- Centre piece of a regulator's diaphragm. It pushes the valve stem down, and lets excess air out upwards when it lifts off the stem's tip.
- Datum: the diaphragm's underside at rest.
- Diaphragm: 1.1 mm thick, with a 9 mm hole. Round the hole, its underside has a sealing bead 2 mm wide and 0.2 mm high, which must be squeezed flat. A steel plate lies on it, 18 mm across and 1.5 mm thick, with a 7.7 mm hole. This piece must hold both together for good.
- A spring of 10.1 mm inside diameter stands on the plate and needs centring; up to 462 N.
- Valve stem: 2.9 mm diameter, with a 45° tip that starts at -2.0.
- Body floor at -3.5, with a 3 mm stem hole in the middle and a 2 mm sensing hole 6.3 mm off the axis. The piece must stop there after 1.5 mm, leaving the sensing hole open.
- Oily air, 5 to 45 °C.
- 20,000 a year.

One moulding can be seat, rivet and stop at once. Acetal gives a smooth seat on the metal tip and can be staked with heat.

A disc 18 mm across and 1.5 mm thick backs the rubber. Above it a 9 mm shoulder rises 1.1 mm, so the plate lands on it and the staking cannot crush the membrane. Only the bead is squeezed, by its 0.2 mm, and seals the hole. If the shoulder took the whole spring, 462 N on 17 mm² would be 27 MPa, which it stands. A 7.5 mm hollow stud passes the plate and is staked to a 9.4 mm head, which also centres the spring.

Below, a 7.5 mm foot ends at -2.0 and meets the floor after 1.5 mm. It holds the disc 0.5 mm off the floor and stays inside the sensing hole, so pressure always gets under the diaphragm.

The foot's 45° cone seals on the stem's tip. Behind it a 1.5 mm hole leads into the stud's 3.5 mm bore and out.

CAD program (OpenSCAD, mm):

```openscad
// Relief seat. The plate lies on a shoulder; the hollow stud is staked over it, clear of the relief hole, and centres the spring.

$fn = 96;

DIAPHRAGM_Z = 13;
CHAMBER_Z = 9.5;
GUIDE_D = 3;
SPIGOT_D = 9.4;
MEMBRANE_T = 1.1;
PLATE_D = 18;
PLATE_T = 1.5;
PLATE_R = 0.5;
STUD_D = 7.5;
STUD_BORE = 3.5;
STUD_SHOULDER = 9;
STAKE_H = 2.5;
RELIEF_HOLE = 1.5;
STROKE = 1.5;
STEM_D = GUIDE_D - 0.1;

// Revolves corners [diameter, z] about the z axis.
module turned(outline) {
    rotate_extrude()
        polygon([for (corner = outline) [corner[0] / 2, corner[1]]]);
}

staked = true;

foot = CHAMBER_Z + STROKE - DIAPHRAGM_Z;
top = MEMBRANE_T + PLATE_T;
end = top + STAKE_H * (staked ? 1 : (pow(SPIGOT_D, 2) - pow(STUD_BORE, 2)) / (pow(STUD_D, 2) - pow(STUD_BORE, 2)));
head = staked ? [[STUD_D, top], [SPIGOT_D, top], [SPIGOT_D, end]] : [[STUD_D, end]];

// Rounded upper rim of the disc under the diaphragm
rim = [for (a = [0 : 5 : 90]) [PLATE_D - 2 * PLATE_R * (1 - cos(a)), -PLATE_R * (1 - sin(a))]];

turned([
    [STEM_D, foot],
    [STUD_D, foot],
    [STUD_D + 1, -PLATE_T],
    [PLATE_D, -PLATE_T],
    each rim,
    [STUD_SHOULDER, 0],
    [STUD_SHOULDER, MEMBRANE_T],
    [STUD_D, MEMBRANE_T],
    each head,
    [STUD_BORE, end],
    [STUD_BORE, 0],
    [RELIEF_HOLE, 0],
    [RELIEF_HOLE, foot + (STEM_D - RELIEF_HOLE) / 2]
]);
```
